This is the back half of a toy robot's left hand, the half that joins the hand to the arm. A child can turn the hand, and will also wrench it.

From the wrist centre, with z up the arm, y forward and x to the figure's right, in mm:

- Arm spigot: 7.44 across to z -7.1, then 7.34 to z -9.8. Its end has a 110° notch, centred at the back. An O-ring, 6 x 1, sits in a groove of 6.0 diameter at z -4.2. Two lamp wires leave near the axis.
- Travel: 25° each way, held by friction.
- Front half: meets at y 0 below z -7; its key runs in a groove at the front of the spigot's end and keeps the hand on the arm; 1.7 mm screw at (1.3, -17.3) from behind; 1.55 locating hole, 2 deep, at (-4.1, -23.3).
- Fingers, about 8 wide, end in rounds centred at (-4.1, -23.3), (3.6, -25.8) and (8.6, -19.5).
- Loads: 67 N fore and aft at z -14.5; twist 0.45 N m.
- 100,000 a year.

If the seam ran up through the wrist, a wrench fore and aft would pry at the one small screw. So band and cuff are a closed ring on this half, with a 7.6 mm bore down to z -7. Behind, a half ring carries on to z -9.8 and backs the spigot's end.

The stop is a 60 degree wedge in the 110 degree notch, which leaves 25 degrees each way. Twist puts 450 / 2.6 = 173 N on a face of about 2.2 x 2.5 mm, or 31 MPa. ABS should bear that, but it is to be tested. The wedge stops 1.5 mm short of the axis, so the wires pass.

The bore squeezes the O-ring by 0.2 mm, which gives the friction, and a cone at its mouth leads the ring in.

The half is moulded, with a slide along the arm for the socket. The screw sits in a 5 mm well on a 1.1 mm floor, and a tapered peg at the fingertip lines up the halves.

The part in build123d (millimetres):

```python
"""Left glove back."""

import math
from functools import cache
from build123d import *

REAR = -1
FRONT = 1
DRAFT = 1.0
TINY_PILOT = 1.35
TINY_CLEAR = 1.9
SPIGOT_R = 3.72
SPIGOT_END = -7.1
STOP_END = -9.8
WIRE_FLOOR = 1.5
STOP_HALF = 30  # degrees to each side: a wedge in each glove stops it in a notch of the spigot's end
KEY_R, KEY_W, KEY_END = 2.6, 3.2, -8.5  # a key in each glove keeps it on its spigot
RING_AT = -4.2
FINGERS = (((1, -10.5), (4.1, -23.3)), ((-1, -13), (-3.6, -25.8)), ((-2.6, -11), (-8.6, -19.5)))
FINGER_R, GLOVE_WALL, BAND_R, CUFF_R, BAND_TOP, FINGER_BLEND = 3.95, 1.3, 5.0, 6.0, -0.3, 1.5
SOCKET_R, SOCKET_END = 3.8, -7.0  # band and cuff are a closed ring on the back half
PALM, PALM_SIZE = (-1.3, -14.5), (7, 5.3, 9.5)
GLOVE_SCREW, GLOVE_SEAT, GLOVE_WELL = (-1.3, -17.3), -1.1, 5.0
LAMP, LAMP_Y, GLOVE_PEG = (-0.5, -12.8), 0.8, 1.4
BASE = (Align.CENTER, Align.CENTER, Align.MIN)


def tan(degrees):
    return math.tan(math.radians(degrees))


def on_y(place, y=0.0, way=1, turn=0.0):
    """The place of a piece whose own z runs along y."""
    return Location(Plane((place[0], y, place[1]), x_dir=(1, 0, 0), z_dir=(0, way, 0))) * Rot(0, 0, turn)


def rounds(places, y0, y1, d, draft=0.0, mode=Mode.ADD):
    """Posts or holes along y: d across at y0, and wider by the draft toward y1."""
    with Locations(*[on_y(place, y0, 1 if y1 > y0 else -1) for place in places]):
        if draft:
            Cone(d / 2, d / 2 + abs(y1 - y0) * tan(draft), abs(y1 - y0), align=BASE, mode=mode)
        else:
            Cylinder(d / 2, abs(y1 - y0), align=BASE, mode=mode)


def half_turn(face, side, axis=Axis.Z):
    """The solid that a face in the seam's plane sweeps on one side of the seam."""
    with BuildPart() as solid:
        revolve(face, axis if side >= 0 else -axis, 180 if side else 360)
    return solid.part


def turned(points, side):
    """Half of a round shape about z, from its (radius, z) corners."""
    with BuildSketch(Plane.XZ) as section:
        Polygon(*points, align=None)
    return half_turn(section.sketch, side)


def wrist_wedge(half):
    """A wedge from the wrist's axis toward the back, so many degrees to each side."""
    with BuildSketch(Plane.XY.offset(STOP_END)) as wedge:
        Polygon((0, 0), (-CUFF_R * tan(half), -CUFF_R), (CUFF_R * tan(half), -CUFF_R), align=None)
    return wedge.sketch


@cache
def glove_form(side, inset=0.0):
    """Half of the right glove, drawn in by inset: band, cuff, palm and three fingers."""
    band, cuff, r = BAND_R - inset * (BAND_R - SOCKET_R) / GLOVE_WALL, CUFF_R - inset, FINGER_R - inset
    with BuildPart() as form:
        with BuildSketch(Plane.XZ, mode=Mode.PRIVATE) as wrist:
            with BuildLine():
                if inset:
                    Polyline((0, -12), (0, 1), (band, 1), (band, STOP_END - 0.2), (band - 1, -12), close=True)
                else:
                    Polyline((4.4, -12), (0, -12.2), (0, BAND_TOP + 0.1), (band, BAND_TOP - 0.02), (band, -4))
                    ThreePointArc((band, -4), (cuff, -5.7), (5.55, -7.3))
                    Spline((5.55, -7.3), (5.15, -9.3), (4.4, -12))
            make_face()
        add(half_turn(wrist.sketch, side))
        with BuildSketch(Plane.XZ, mode=Mode.PRIVATE) as palm:
            Ellipse(PALM_SIZE[0] - inset, PALM_SIZE[2] - inset)
            split(bisect_by=Plane.YZ)
        add(Pos(PALM[0], 0, PALM[1]) * half_turn(palm.sketch, side).transform_geometry(Matrix([[1, 0, 0, 0], [0, (PALM_SIZE[1] - inset) / (PALM_SIZE[0] - inset), 0, 0], [0, 0, 1, 0]])))
        for k, (knuckle, tip) in enumerate(FINGERS):
            with BuildSketch(Plane.XZ, mode=Mode.PRIVATE) as finger:
                SlotCenterPoint((0, -math.dist(knuckle, tip) / 2), (0, 0), 2 * r + k * 0.1)
                split(bisect_by=Plane.YZ)
            slant = math.degrees(math.atan2(knuckle[0] - tip[0], knuckle[1] - tip[1]))
            add(Pos(knuckle[0], 0, knuckle[1]) * Rot(0, slant, 0) * half_turn(finger.sketch, side))
        if not inset:
            fillet([e for e in edges().filter_by(GeomType.BSPLINE) if abs(e.center().Y) > 0.3 and e.center().Z < PALM[1]], FINGER_BLEND)
    return form.part


@cache
def glove_shell(side):
    with BuildPart() as shell:
        add(glove_form(side))
        add(glove_form(side, GLOVE_WALL), mode=Mode.SUBTRACT)
    return shell.part


def over_cuff(lower=0.0):
    """All that lies over the joint between the socket's front and the glove's front half."""
    with BuildPart() as block:
        with BuildSketch(Plane.YZ):
            Polygon((-1, SOCKET_END - lower), (9, SOCKET_END - lower + 10 * tan(DRAFT)), (9, 3), (-1, 3), align=None)
        extrude(amount=10, both=True)
    return block.part


def glove_half(side):
    """The back half goes over the spigot with its closed socket, and takes what bends or twists the hand; the front half holds the lamp, and keys the glove on."""
    with BuildPart() as part:
        if side == REAR:
            rounds([GLOVE_SCREW], 0, -8, GLOVE_WELL + 2, DRAFT)
            rounds([FINGERS[0][1]], 0, -8, GLOVE_PEG + 1, DRAFT)
            with BuildPart():  # the stop, in the notch of the spigot's end, and a half ring that backs that end on both sides
                extrude(wrist_wedge(STOP_HALF), amount=SPIGOT_END - STOP_END - 0.2)
                hub(2 * WIRE_FLOOR, STOP_END, SPIGOT_END, Mode.SUBTRACT)
                add(turned(((SOCKET_R, STOP_END), (2 * CUFF_R, STOP_END), (SOCKET_R, RING_AT)), REAR))
        else:
            rounds([GLOVE_SCREW], 0, 8, 4.4, DRAFT)
            rounds([FINGERS[0][1]], 0, 8, GLOVE_PEG + 2, DRAFT)
            rounds([LAMP], LAMP_Y + 1, 8, 5.2, DRAFT)
            with BuildSketch(Plane.XY.offset(KEY_END)):  # the key
                Rectangle(KEY_W, 8, align=(Align.CENTER, Align.MIN))
                Circle(KEY_R, mode=Mode.SUBTRACT)
            extrude(amount=SPIGOT_END - KEY_END + 0.05)
        add(glove_form(side, GLOVE_WALL / 2), mode=Mode.INTERSECT)
        add(glove_shell(side))
        if side == REAR:
            with BuildPart():
                add(glove_shell(FRONT))
                add(over_cuff(), mode=Mode.INTERSECT)
            hub(2 * SPIGOT_R, BAND_TOP - 0.5, BAND_TOP + 0.1, Mode.SUBTRACT, 35)  # leads the O-ring in
        else:
            add(over_cuff(0.04), mode=Mode.SUBTRACT)
        if side == REAR:
            rounds([GLOVE_SCREW], GLOVE_SEAT, -8, GLOVE_WELL, DRAFT, Mode.SUBTRACT)
            rounds([GLOVE_SCREW], GLOVE_SEAT, 0, TINY_CLEAR, mode=Mode.SUBTRACT)
            rounds([FINGERS[0][1]], 1.6, 0, GLOVE_PEG - 0.2, 3.5)  # a peg lines up the halves
        else:
            rounds([GLOVE_SCREW], 0, 4, TINY_PILOT, mode=Mode.SUBTRACT)
            rounds([FINGERS[0][1]], 0, 2, GLOVE_PEG + 0.15, mode=Mode.SUBTRACT)
            rounds([LAMP], 0, 8, 3.2, mode=Mode.SUBTRACT)
    return part.part


@cache
def make_right_glove_back():
    return glove_half(REAR)


def hub(d, z0, z1, mode=Mode.ADD, draft=0.0):
    """A hub or bore on the axis: d across at z0, and wider by the draft toward z1."""
    with Locations(Location(Plane((0, 0, z0), x_dir=(1, 0, 0), z_dir=(0, 0, z1 - z0)))):
        if draft:
            Cone(d / 2, d / 2 + abs(z1 - z0) * tan(draft), abs(z1 - z0), align=BASE, mode=mode)
        else:
            Cylinder(d / 2, abs(z1 - z0), align=BASE, mode=mode)


piece = make_right_glove_back()

with BuildPart() as part:
    mirror(piece, about=Plane.YZ)

result = part.part
```
